A toy drone's battery is a pack that slides in from the tail. Design its lower part. Mm: x aft, z from the ground.

- **Bay:** 28.5 wide, skids at z 3.9, front stop at x -12.15, tail face at x 54. 
- **Cell:** a soft pouch, 50 x 25 x 9, front at x 1.
- **Charge board:** 11.4 x 25.8 x 0.8, x -10.8 to 0.6, top at z 10.15. On it stand a socket with an 8.2 wide neck, its underside at z 10.95, facing forwards on the centreline, and a USB receptacle 7.5 wide and 2.5 high, facing -y at x -5.1.
- **Lid:** closes the pack at z 15.15. Its latch, 17 wide, runs out over the tail to x 61 and must be able to dip 1.4, but not much more.

The user pinches the latch against this part with up to 10 N and pulls. Children handle the pack; 200,000 a year.

A pouch cell has no armour of its own, so the floor is closed and free of slots. The case is a plain ABS tray, 66 mm long in the bay and 28.3 wide, with 1 mm walls, parted at its rim. The two front corners are cut back 0.8 mm to find the bay.

Behind the tail a hollow heel stands out 7 mm, as wide as the latch above it. It gives the finger something to pinch against, and three ribs underneath give it grip. 

The latch dips into a notch in the tail wall whose floor is at z 13.7. That stops it after 1.45 mm, before it can be overbent.

Two ribs carry the charge board, and glue keeps the cell from sliding forwards into it. Notches for the socket and the USB receptacle are open at the rim, so both drop in from above and the mould needs no slide.

The part in CadQuery (millimetres):

```python
"""Battery case."""

import math
import cadquery as cq

WALL = 1.0
DRAFT = 0.7
SHUT_OFF = 3  # the draft of notches and windows, at whose edges the mould's halves shut on each other
CORNER_R, ROOT_R = 0.6, 0.3  # in the corners between walls and at the roots of ribs; by how much the charge board's ribs end short of its rear edge
PLAY = 0.2
TAIL_X = 54
BATTERY_X, BATTERY_W, BATTERY_Z, BATTERY_TOP, BATTERY_WALL, BATTERY_LEAD = -12, 28.3, 3.9, 16.15, 1, 0.8
LID_Z = BATTERY_TOP - BATTERY_WALL
CELL_X = 1
LATCH_W = 17
LATCH_DIP = 1.45
GRIP_L, GRIP_RIBS, GRIP_PITCH, HEEL_Z = 7, 3, 2, 12.4  # thumb and finger pinch the latch's pad and the case's heel
JACK_H = 5
JACK_NECK = 8.2
CHARGER_X = (BATTERY_X + 1.2, CELL_X - 0.4)
CHARGER_T = 0.8
CHARGER_TOP = LID_Z - JACK_H
USB, USB_AT = (7.5, 5, 2.5), (-5.1, -11.25)  # USB micro-B receptacle, in the left side: the bay covers it in flight
SIDES = (1, -1)


def lean(height, draft=DRAFT):
    return abs(height) * math.tan(math.radians(draft))


def both_sides(half):
    return [*half, *((x, -y) for x, y in reversed(half))]


def inset(points, by):
    """The polygon with its edges moved inwards."""
    edges = list(zip(points, points[1:] + points[:1]))
    turn = math.copysign(1, sum(a[0] * b[1] - b[0] * a[1] for a, b in edges))
    lines = []
    for a, b in edges:
        n = cq.Vector(a[1] - b[1], b[0] - a[0]).normalized() * turn
        lines.append((n.x, n.y, n.x * a[0] + n.y * a[1] + by))
    return [((c * e - f * b) / (a * e - d * b), (a * f - d * c) / (a * e - d * b)) for (a, b, c), (d, e, f) in zip(lines[-1:] + lines, lines)]


def faceted(points, levels):
    """A solid of flat facets through the polygon, as inset at each level (z, inset)."""
    rings = [[(x, y, z) for x, y in inset(points, by)] for z, by in levels]
    sides = [[a[i - 1], a[i], b[i], b[i - 1]] for a, b in zip(rings, rings[1:]) for i in range(len(points))]
    faces = [cq.Face.makeFromWires(cq.Wire.makePolygon(corners, close=True)) for corners in [rings[0], *sides, rings[-1]]]
    return cq.Workplane(obj=cq.Solid.makeSolid(cq.Shell.makeShell(faces)))


def bar(x0, x1, y0, y1, z0, z1, draft=DRAFT):
    """A rib or pocket: the rectangle at z0, widening by its draft towards z1."""
    return faceted([(x0, y0), (x1, y0), (x1, y1), (x0, y1)], [(z0, 0), (z1, -lean(z1 - z0, draft))])


def battery_outline():
    """The plan of case and lid, with a lead-in at both front corners."""
    return both_sides([(BATTERY_X, BATTERY_W / 2 - BATTERY_LEAD), (BATTERY_X + 2 * BATTERY_LEAD, BATTERY_W / 2), (TAIL_X, BATTERY_W / 2)])


def usb_notch():
    half = (USB[0] + 0.5) / 2
    return bar(USB_AT[0] - half, USB_AT[0] + half, -BATTERY_W / 2 - 1, -BATTERY_W / 2 + 1.8, CHARGER_TOP - 0.2, LID_Z + 0.1, SHUT_OFF)


def battery_notches():
    """The socket sits in one and the USB receptacle in another; the latch dips into the third, whose floor stops it."""
    return [bar(BATTERY_X - 1, BATTERY_X + 2, -(JACK_NECK + PLAY) / 2, (JACK_NECK + PLAY) / 2, LID_Z - JACK_H + 0.8, LID_Z + 1, SHUT_OFF), usb_notch(),
            bar(TAIL_X - 2, TAIL_X + 1, -LATCH_W / 2 - 0.5, LATCH_W / 2 + 0.5, LID_Z - LATCH_DIP, LID_Z + 1, SHUT_OFF)]


def battery_heel(wall=0.0):
    """The grip under the latch's pad, or the room in it."""
    start = TAIL_X + 0.1 if wall else TAIL_X - BATTERY_WALL / 2
    return bar(start, TAIL_X + GRIP_L - wall, wall - LATCH_W / 2, LATCH_W / 2 - wall, BATTERY_Z + 0.6 + wall, HEEL_Z + wall)


def grip_ribs(z0, z1):
    return [bar(x - WALL / 2, x + WALL / 2, 1 - LATCH_W / 2, LATCH_W / 2 - 1, z0, z1, 10) for x in (TAIL_X + GRIP_L - 0.8 - k * GRIP_PITCH for k in range(GRIP_RIBS))]


slope = lean(LID_Z - BATTERY_Z)
case = faceted(battery_outline(), [(BATTERY_Z, slope + 0.5), (BATTERY_Z + 0.5, slope), (LID_Z, 0)]).union(battery_heel())
for rib in grip_ribs(BATTERY_Z + 0.1, BATTERY_Z + 0.8):
    case = case.union(rib)
case = (
    case
    .cut(faceted(battery_outline(), [(BATTERY_Z + BATTERY_WALL, BATTERY_WALL + slope), (LID_Z, BATTERY_WALL)]))
    .cut(battery_heel(BATTERY_WALL))
)
for side in SIDES:
    case = case.union(bar(BATTERY_X + 0.6, CHARGER_X[1] - ROOT_R, side * 6, side * (6 + WALL), CHARGER_TOP - CHARGER_T, BATTERY_Z + 0.5))

seat_z = CHARGER_TOP - CHARGER_T
corners = cq.selectors.BoxSelector(
    (BATTERY_X + 0.6, -BATTERY_W / 2 + 0.65, BATTERY_Z + BATTERY_WALL - 0.1),
    (TAIL_X + GRIP_L - 0.5, BATTERY_W / 2 - 0.65, HEEL_Z - 1),
)
seat = cq.selectors.BoxSelector((BATTERY_X, -8, seat_z - 0.05), (CELL_X, 8, seat_z + 0.05))  # the board's seat stays flat
rib_ends = cq.selectors.BoxSelector((0, -8, BATTERY_Z + 2), (CELL_X, 8, seat_z))
case = case.edges(corners - seat - rib_ends).fillet(CORNER_R)
for notch in battery_notches():
    case = case.cut(notch)

result = case
```
